- Joins a 27 kg router spindle to the front of a vertical ram.
- Datum: ram's lower edge, mid-width, on its seat plane; x across, y forward, z up.
- Ram: two seats, |x| = 71 to 147. M10 threads at x = ±95, z = 145, 243 and 341; 8 mm dowels stand out 12.5 mm at x = ±95, z = 194.
- Spindle: flat base with M8 threads, 16 mm deep, at x = ±50, z = 51, 181 and 311. Its body reaches x = ±78. Its fan cap, z = 347 to 438, begins 18 mm ahead of the base plane.
- Ram cover: begins at z = 370, at y = 29, and leans out to y = 35 at z = 438.
- Load: 300 N in any horizontal direction at the tool, z = -195.
- The spindle must come off from the front, with the cover on, and return to its place.
- 60 a year.

The spindle's threads face the ram, so its screws can only go in from behind. An adapter solves this: the spindle is screwed to it on the bench, and six M10 screws from the front hold both on the ram. At x = ±95 their heads clear the spindle's body, and a key reaches them.

The cover sets the thickness. Straight on the ram, the fan cap would lie 17 mm inside the cover. With 31 mm of plate it stands 14 mm clear. The M8 heads sink 10 mm into the back, leaving 21 mm under them. The plate is 365 mm high and ends 5 mm below the cover.

Milled from 6061 flat bar it weighs about 7 kg; steel would weigh 21 kg, all of it lifted by the vertical axis. Strength isn't the issue: 300 N x 438 mm / 196 mm / 2 gives 335 N a screw. Two reamed holes on the dowels bring the spindle back to its place.

The model, in OpenSCAD:

```openscad
// Spindle adapter. It lies on its back here: y is the brief's z, up the ram, and z is the brief's y, forward.

$fn = 96;
eps = 0.01;

function row(pitch, count) = [for (i = [0 : count - 1]) (i - (count - 1) / 2) * pitch];

// Places on an upright plate that lies flat, from their heights; `foot` is its lower edge, measured from the same level.
function above(points, foot) = [for (p = points) [p[0], p[1] - foot]];

CLEAR_M8 = 9;
CLEAR_M10 = 11;
SPOT_M8 = 14;  // counterbore for ISO 4762 heads
RAM_Z = 1535;
ADAPTER_W = 241.3;
ADAPTER_H = 365;
ADAPTER_T = 31;
ADAPTER_DOWELS = [for (x = row(190, 2)) [x, 1729]];
ADAPTER_DOWEL_D = 8;
ADAPTER_DOWEL_L = 28;
ADAPTER_SCREWS = [for (x = row(190, 2), z = row(98, 3)) [x, 1778 + z]];
SPINDLE_Z = 1541;
SPINDLE_SCREWS = [for (x = row(100, 2), z = row(130, 3)) [x, 175 + z]];

// Holes into the back face, at z = 0.
module drill(d, points, depth) {
    for (p = points)
        translate([p[0], p[1], -eps])
            cylinder(d = d, h = depth + eps);
}

module counterbore(clear, spot, points, depth, sink) {
    drill(clear, points, depth);
    drill(spot, points, sink);
}

difference() {
    translate([-ADAPTER_W / 2, 0, 0])
        cube([ADAPTER_W, ADAPTER_H, ADAPTER_T]);
    drill(CLEAR_M10, above(ADAPTER_SCREWS, RAM_Z), ADAPTER_T + eps);
    counterbore(CLEAR_M8, SPOT_M8, above(SPINDLE_SCREWS, RAM_Z - SPINDLE_Z), ADAPTER_T + eps, 10);
    drill(ADAPTER_DOWEL_D, above(ADAPTER_DOWELS, RAM_Z), ADAPTER_DOWEL_L / 2 + 4);
}
```
